- Seals a sliding plastic cover against dust and water jets (IP55). One per unit, 30,000 a year.
- It sits in a square groove: floor 51.6 mm across with 4 mm corners, 5.2 mm wide, between flanges 57.6 mm square.
- The cover slides over from behind and stops with its front edge about 8 mm ahead of the seal. Its inside there is 58.1 mm square.
- Water arrives from the front, through the gap between cover and flange.
- The cover must slide with less than 30 N, and its position may vary by 0.25 mm a side.
- The seal is fitted by stretching it over the front flange, and must then stay put without glue.

A solid ring squeezed between cover and groove would grip hard and react sharply to a 0.25 mm shift. A thin lip bends instead, so I use a band with a lip, moulded in EPDM.

The lip is about 1 mm thick and flares forwards to 59.6 mm square. Stretched onto the groove's floor, it stands 0.25 mm further out a side, at about 60.1 mm. The cover bends it by some 1 mm a side, which still leaves about 0.7 mm where the cover sits off centre. Because it leans towards the front, the arriving water presses it onto the cover, and the closing cover slides along its slope. I estimate about 27 N of drag at that bend, close to the 30 N allowed, to be tested.

The band is 4.6 mm wide, loose enough in the groove to settle. Its bore of 51.1 mm is 0.5 mm smaller than the floor, so it holds by its own stretch. Going over the flange stretches it by about 16%, which EPDM takes easily. The mould parts at the front face, away from the sealing flank.

The part in build123d (millimetres):

```python
"""Cover seal."""

from build123d import *

BODY = 57.6
GROOVE_DEPTH = 3
NECK, NECK_R = BODY - 2 * GROOVE_DEPTH, 4
SEAL, SEAL_W, SEAL_BAND, SEAL_BORE = 59.6, 4.6, 54, NECK - 0.5  # stretched onto the neck
SEAL_ROOT, SEAL_TIP, SEAL_R = 2, 1, 2


def across(x, y=0, z=0):
    """The plane square to the unit's axis."""
    return Plane((x, y, z), x_dir=(0, 1, 0), z_dir=(1, 0, 0))


def seal_flare(x, root, tip):
    """A square that widens from its root at x to the seal's front face."""
    with BuildPart() as flare:
        for plane, size in ((across(x), root), (across(-SEAL_W), tip)):
            with BuildSketch(plane):
                RectangleRounded(size, size, SEAL_R)
        loft()
    return flare.part


def seal_hollow():
    """The room under the lip."""
    return seal_flare(-SEAL_ROOT, SEAL_BAND + 0.6, SEAL - 2 * SEAL_TIP)


with BuildPart() as seal:
    add(seal_flare(0, SEAL_BAND + 1, SEAL))
    add(seal_hollow(), mode=Mode.SUBTRACT)
    with BuildSketch(Plane.YZ):
        RectangleRounded(SEAL_BAND, SEAL_BAND, SEAL_R)
    extrude(amount=-SEAL_W)
    with BuildSketch(Plane.YZ):
        RectangleRounded(SEAL_BORE, SEAL_BORE, NECK_R)
    extrude(amount=-SEAL_W, mode=Mode.SUBTRACT)

result = seal.part
```
